In a small air gripper this piece sits on the piston rod and ends the opening stroke. Measure from the piston's top face, which it stands on.

- Rod: 7 mm diameter; the piece slides on from the end and stays there.
- Piston's top face: 14 mm diameter.
- Above it, the plastic flange that it meets has its underside at 12.3 mm and a 7.3 mm hole. Contact must come after exactly 3 mm of travel.
- Surrounding bore: 20 mm. A 0.5 mm air hole opens in its wall at 2.5 mm height and must not be blocked.
- It should take up air volume where it can.
- Force at the stop: 251 N, arriving at about 0.1 m/s, five million times a year.
- 1,000 a year are needed.

The length follows from the stop: 12.3 − 3 = 9.3 mm, and the ends are faced to hold it. A plain aluminium tube is enough, since the load is only compression; it is turned, reamed and parted from bar.

The outside is 14 mm, the same as the piston face below. That fills part of the chamber and still leaves 3 mm all round for air from the wall hole. It also spreads the stop force. Inside the 0.3 mm chamfers the end face is about 95 mm², so 251 N presses on the plastic flange with 2.6 MPa.

The bore is 7.05 mm, a slip fit with room for retaining compound. The bond only keeps the sleeve in place, because the piston face takes the blow.

CAD program (CadQuery, mm):

```python
"""Stop sleeve."""

import cadquery as cq

SHOULDER_Z = 60
EDGE_BREAK = 0.3
FLOOR_Z = 7
STROKE, OVERTRAVEL = 3, 0.5  # from parallel fingers to open, and on past parallel, so that the piston is free while it grips
SHELL_Z = SHOULDER_Z + 0.3
FLANGE_T, GUIDE_FLANGE_T = 4.5, 3
FLANGE_Z = SHELL_Z - GUIDE_FLANGE_T - FLANGE_T  # air and stop sleeve both keep the flanges up against the support
PISTON_Z = FLOOR_Z + OVERTRAVEL
PISTON_L = 33
NECK_D = 14  # foot, neck and sleeve fill the chambers, so that the throttles take hold
SLEEVE_D, SLEEVE_BORE = NECK_D, 7.05
SLEEVE_Z = PISTON_Z + PISTON_L
SLEEVE_L = FLANGE_Z - STROKE - SLEEVE_Z

sleeve = (
    cq.Workplane("XY")
    .circle(SLEEVE_D / 2)
    .circle(SLEEVE_BORE / 2)
    .extrude(SLEEVE_L)
    .edges("%CIRCLE")
    .chamfer(EDGE_BREAK)
)

result = sleeve
```
